When a weighed powder hopper is refilled, 10 litres of air must leave through a filter. This pipe carries the filter and leads the air to it from the hopper's lid.

- **Datum:** the hopper's axis and the lid's lower edge.
- **Lid:** a hole of 25.8 mm, whose axis rises outward at 45° from a point 105 mm out and 32.5 mm up. The lid's outside is curved there at 20 mm radius about that point, and is 1.5 mm thick.
- **Filter:** 80 mm across, 60 mm high, 45 g. It stands upright on a coupling 15 mm long and 26.4 mm across.
- **Inlet bellows, on the hopper's axis:** 202 mm across up to 133 mm high, then 155 mm across up to 154 mm. The filter must clear it.
- **Height:** the filter's top stays below 325 mm.
- **Misuse:** someone lifts one end of the machine, 55 kg at most, by this pipe, 270 N upward.
- **Surroundings:** food dust inside, wet wiping outside.
- **Yearly need:** 60.

One bend of 45° turns the lid's slanting outlet upright, so I bend the pipe from polished 316L tube, 25.4 × 1.5 mm. A mitred joint would put a weld across the bore.

- **Lower end:** it is cut square, 10 mm from the centre of the lid's curve. The lid's inner face lies 18.5 mm out on the axis but only about 13 mm out at the tube's edge, so the end still passes through all round and can be welded.
- **Bend:** 50.8 mm centreline radius, twice the diameter. No stretch lies flatter than 45°, which helps dust from the filter to fall back.
- **Upper end:** 151 mm from the hopper's axis and 153 mm up. With the coupling, the filter's underside stands at 168 mm, 14 mm above the bellows.
- **Strength:** lifted with 270 N, the section at the lid sees 270 × 32 / 636 = 14 MPa in bending, which is little for 316L.

The model, in CadQuery:

```python
"""Vent pipe.

The origin is the centre of the lid's curve, 105 mm out from the hopper's axis
and 32.5 mm above the lid's lower edge; x points outward and z up.
"""

from math import cos, radians, sin
import cadquery as cq

VENT_D = 25.4
VENT_ROOT = (105, 32.5)
VENT_RUN = 44
VENT_BEND = 50.8
VENT_TOP = 153
VENT_WALL, VENT_START = 1.5, 10
VENT_R = VENT_ROOT[0] + VENT_RUN * sin(radians(45)) + VENT_BEND * (1 - cos(radians(45)))


def polar(r, angle):
    return r * cos(radians(angle)), r * sin(radians(angle))


path = (
    cq.Workplane("XZ")
    .moveTo(*polar(VENT_START, 45))
    .lineTo(*polar(VENT_RUN, 45))
    .tangentArcPoint(
        (VENT_R - VENT_ROOT[0], (VENT_RUN + VENT_BEND) * sin(radians(45))), relative=False
    )
    .lineTo(VENT_R - VENT_ROOT[0], VENT_TOP - VENT_ROOT[1])
    .wire()
)

x, z = polar(VENT_START, 45)
result = (
    cq.Workplane(cq.Plane(origin=(x, 0, z), xDir=(0, 1, 0), normal=(1, 0, 1)))
    .circle(VENT_D / 2)
    .circle(VENT_D / 2 - VENT_WALL)
    .sweep(path)
)
```
